We want the screw for a slow vertical lift. It raises 29 N at up to 9 mm/s, may see 190 N for a moment, and has to hold the load with the power off and no brake. The motor gives 0.2 N m. Splashes of water-based solution are likely.

Heights are from the screw's lower end. A coupling hub, 6.35 mm bore with two set screws at 90° to each other, covers 0 to 11. Two 8 mm bore bearings with their spacers fill 18 to 34 and must take the thrust both ways; below them there is room for a spacer and a lock nut. A floating bearing of 6 mm bore sits at 242 to 247. The lift's nut will be made to suit this screw, and covers 52 to 232 over its travel. Plan on 40 screws a year.

Holding without a brake rules out a steep thread. An ordinary 10 mm thread with 1.5 mm lead has a lead angle of 3° and stays put if friction exceeds about 0.05, which greased bronze on steel does. Top speed is then 9 / 1.5 x 60 = 360 rpm. At a friction of 0.15, lifting 29 N takes 0.03 N m.

It is turned from stainless 303, which cuts well and needs no coating against splashes. The thread is cut in light passes and lapped with its nut.

The thread runs from 39 to 242. Below it a plain 5 mm collar gives a clean shoulder at 34 for the bearings, and an M8 x 1 thread from 11 to 17.5 takes the lock nut. That thread's root is the smallest section under thrust: 190 / 36 = 5 MPa. The top journal is ground to 6.006 mm for a press fit, and a 0.5 mm flat takes one of the hub's set screws; the other bears on the round.

CAD program (CadQuery, mm):

```python
"""Lead screw."""

import cadquery as cq

LEAD_IN = 0.5
SHAFT_D, SHAFT_L, SHAFT_FLAT = 6.35, 21, 0.5
B688_BORE = 8
B686_WIDTH = 5
HUB_L = 11
JAW_GAP = 12
STAGE_L = 275
MOTOR_PLATE_T = 12
LIFT_COUPLING_Z = SHAFT_L - MOTOR_PLATE_T - HUB_L
SCREW_Z = LIFT_COUPLING_Z + HUB_L + JAW_GAP
SCREW_D = 10
SCREW_COLLAR = 5
TOP_JOURNAL = 6.006
SUPPORT_Z = 39
SUPPORT_H = 16
TOP_BLOCK_H = 12
TOP_BLOCK_Z = STAGE_L - TOP_BLOCK_H


def block(x, y, z):
    """A box between two limits on each axis."""
    return (
        cq.Workplane("XY")
        .box(x[1] - x[0], y[1] - y[0], z[1] - z[0], centered=False)
        .translate((x[0], y[0], z[0]))
    )


def span(size):
    return -size / 2, size / 2


def shank(steps, end, c=LEAD_IN):
    """Radius and height along a turned outside; steps: (diameter, z where it begins). Outer corners get a chamfer c."""
    points = []
    for k, (d, z) in enumerate(steps):
        top = steps[k + 1][1] if k + 1 < len(steps) else end
        before, after = steps[k - 1][0] if k else 0, steps[k + 1][0] if k + 1 < len(steps) else 0
        points += [(d / 2 - c, z), (d / 2, z + c)] if d - before > 3 * c else [(d / 2, z)]
        points += [(d / 2, top - c), (d / 2 - c, top)] if d - after > 3 * c else [(d / 2, top)]
    return points


def solid(points):
    return (
        cq.Workplane("XZ")
        .polyline([(0, points[0][1]), *points, (0, points[-1][1])])
        .close()
        .revolve(360, (0, 0), (0, 1))
    )


def flat(d, z):
    """The flat for a hub's set screw, on the +x side."""
    return block((d / 2 - SHAFT_FLAT, d), span(d), z)


SCREW_SHOULDER = SUPPORT_Z + SUPPORT_H - SCREW_Z
SCREW_THREAD = (SCREW_SHOULDER + SCREW_COLLAR, TOP_BLOCK_Z - SCREW_Z)
SCREW_L = SCREW_THREAD[1] + B686_WIDTH
SCREW_PROFILE = shank([(SHAFT_D, 0), (B688_BORE, HUB_L), (SCREW_D, SCREW_SHOULDER), (TOP_JOURNAL, SCREW_THREAD[1])], SCREW_L, 0.3)

screw = solid(SCREW_PROFILE).cut(flat(SHAFT_D, (0, HUB_L - 1)))

result = screw
```
